Two of these stand at the back of a robot's pedestal, so we need 300 a year. Each is welded between a base plate, whose top is 125 mm above the floor, and a head plate, whose underside is at 1,041 mm. Once welded, its inside can't be reached. Two 80 mm square crossbars are welded to its inner side, centred 260 and 690 mm up.

On its outer side, two 2 mm cladding sheets meet edge to edge on the post's centreline. Each is held by M8 button screws 13 mm from that line, at 176, 583 and 990 mm above the floor, and must come off for service.

In an emergency stop the post takes 13 kN along its length and 800 N sideways at the head. The arm above reaches 2 m, so any sway shows at the tool.

Strength hardly matters here: 13 kN on about 2,140 mm² is 6 MPa. Sway does, because the arm magnifies it. I take an 80 × 8 mm square tube in S235, sawn square to 916 mm. With both ends welded, 800 N moves the head by F L³ / 12 E I ≈ 0.14 mm. A 60 × 4 tube would move four times as far.

The 8 mm wall also settles the screws. No nut can be held inside a closed post, so the six M8 holes are tapped straight into the wall, which gives more than six turns. They lie in two columns, 13 mm each side of the centreline. EN 10219 lets the corners of an 8 mm wall be rounded by 16 to 24 mm, so the tube's flat is 48 mm wide as drawn, but may be only 32 mm. The screws' axes lie on it either way. With the roundest corners, the outer 4 mm of each 14 mm head stands over steel that has fallen away by up to 0.3 mm; the rest still clamps its sheet on the flat.

The holes are symmetrical about the middle, so one post serves the left and the right when it is turned over. It is coated after welding, with the threads masked.

CAD program (CadQuery, mm):

```python
"""Rear post. It lies along X, with its middle (583 mm above the floor) at the origin; its outer side looks toward -Y."""

import cadquery as cq


def grid(xs, ys):
    return [(x, y) for x in xs for y in ys]


def both(size, middle=0):
    return middle - size, middle + size


MOUNT_Z = 1065
SKID_TUBE, DECK_T = (100, 5), 5
FLOOR_Z = SKID_TUBE[0] + DECK_T
PLATE_T = 20
JOINT_X = -296
POST, HEAD_PLATE_T = (80, 8), 25
MOUNT_SKIM = 1
CASE_Z = MOUNT_Z + MOUNT_SKIM
POST_Z = (FLOOR_Z + PLATE_T, CASE_Z - HEAD_PLATE_T)
PANEL_X, PANEL_Z = both(13, JOINT_X), [sum(POST_Z) / 2 + k * 407 for k in (-1, 0, 1)]
REAR_POST_THREADS = grid([z - sum(POST_Z) / 2 for z in PANEL_Z], [x - JOINT_X for x in PANEL_X])


def box_tube(section, length):
    """Square hollow section along x, to EN 10219."""
    size, wall = section
    inner = size - 2 * wall
    bore = cq.Workplane("XY").box(length, inner, inner).edges("|X").fillet(wall)
    return cq.Workplane("XY").box(length, size, size).edges("|X").fillet(2 * wall).cut(bore)


threads = (
    cq.Workplane("XZ", origin=(0, -POST[0] / 2, 0))
    .pushPoints(REAR_POST_THREADS)
    .circle(8 / 2)
    .extrude(-(POST[1] + 1))
)

result = box_tube(POST, POST_Z[1] - POST_Z[0]).cut(threads)
```
